- The bar presses on the short side of a pallet layer, near its foot.
- Datum: the bar's middle. Two feet of 40 x 40 mm slotted profile meet its back at ±220 mm, level with it; standard angle brackets for 8 mm slots join them.
- A standard plastic cap, 40 x 40 mm and 4 mm thick, closes each end; its barbed peg is pressed into the profile's 6.8 mm core hole.
- Layers are 600 to 800 mm wide, and as low as 50 mm. The bar travels 5 mm above the layer's foot.
- Coated fabric, 1 mm thick, hangs between bar and goods and turns back under the bar. It must not be cut.
- Force: 990 N in all; at worst one hard case takes it at mid-length.
- Indoors, +5 to +40 °C.
- 60 a year.

A 50 mm layer and 5 mm of air below leave 45 mm for the bar. A 40 x 40 mm slotted profile fits, stands level with its feet and takes their brackets without a drilled hole.

With the whole force at mid-length, between feet 440 mm apart, the moment is 990 x 0.44 / 4 = 109 N m. On 5.46 cm³ that gives 20 MPa, and the bar bows by 0.2 mm, so the fabric is pressed evenly.

Its 600 mm length covers the narrowest layer fully; with its caps it is 608 mm long and stands 4 mm past that layer at each end. On an 800 mm layer 96 mm at each corner stay free. The profile's 4 mm corner radii are kind to the cloth that turns round them, and the caps cover the sawn edges, since the cloth is wider than the bar. The bar is sawn from 6063-T6 stock and anodised; nothing else is machined.

The model, in build123d:

```python
"""End bar. It lies along Z from one sawn end at Z = 0; its middle, the brief's datum, is at Z = 300."""

from collections import namedtuple
from build123d import *

Clamp = namedtuple("Clamp", "reach z wall bar hem hem_screws tail loop loop_radii")
END = Clamp(reach=920, z=850, wall=650, bar=600, hem=600, hem_screws=(0,), tail=60, loop=65, loop_radii=(50, 20))
PROFILE, PROFILE_R, CORE = 40, 4, 6.8  # slotted profile 40 x 40, series 8
SLOT, SLOT_LIP, SLOT_WIDE, SLOT_DEEP = 8.2, 4.5, 20, 12.5


def profile_section():
    half, floor = PROFILE / 2, PROFILE / 2 - SLOT_DEEP
    slot = [(SLOT / 2, half), (SLOT / 2, half - SLOT_LIP), (SLOT_WIDE / 2, half - SLOT_LIP), (SLOT_WIDE / 2, floor + 4.5), (SLOT_WIDE / 2 - 4.5, floor)]
    with BuildSketch() as section:
        RectangleRounded(PROFILE, PROFILE, PROFILE_R)
        with PolarLocations(0, 4):
            Polygon(*[(-x, y) for x, y in slot], *reversed(slot), align=None, mode=Mode.SUBTRACT)
        with GridLocations(29.6, 29.6, 2, 2):
            Circle(3.1, mode=Mode.SUBTRACT)
        Circle(CORE / 2, mode=Mode.SUBTRACT)
    return section.sketch


length = END.bar

with BuildPart() as bar:
    extrude(profile_section(), length)

result = bar.part
```
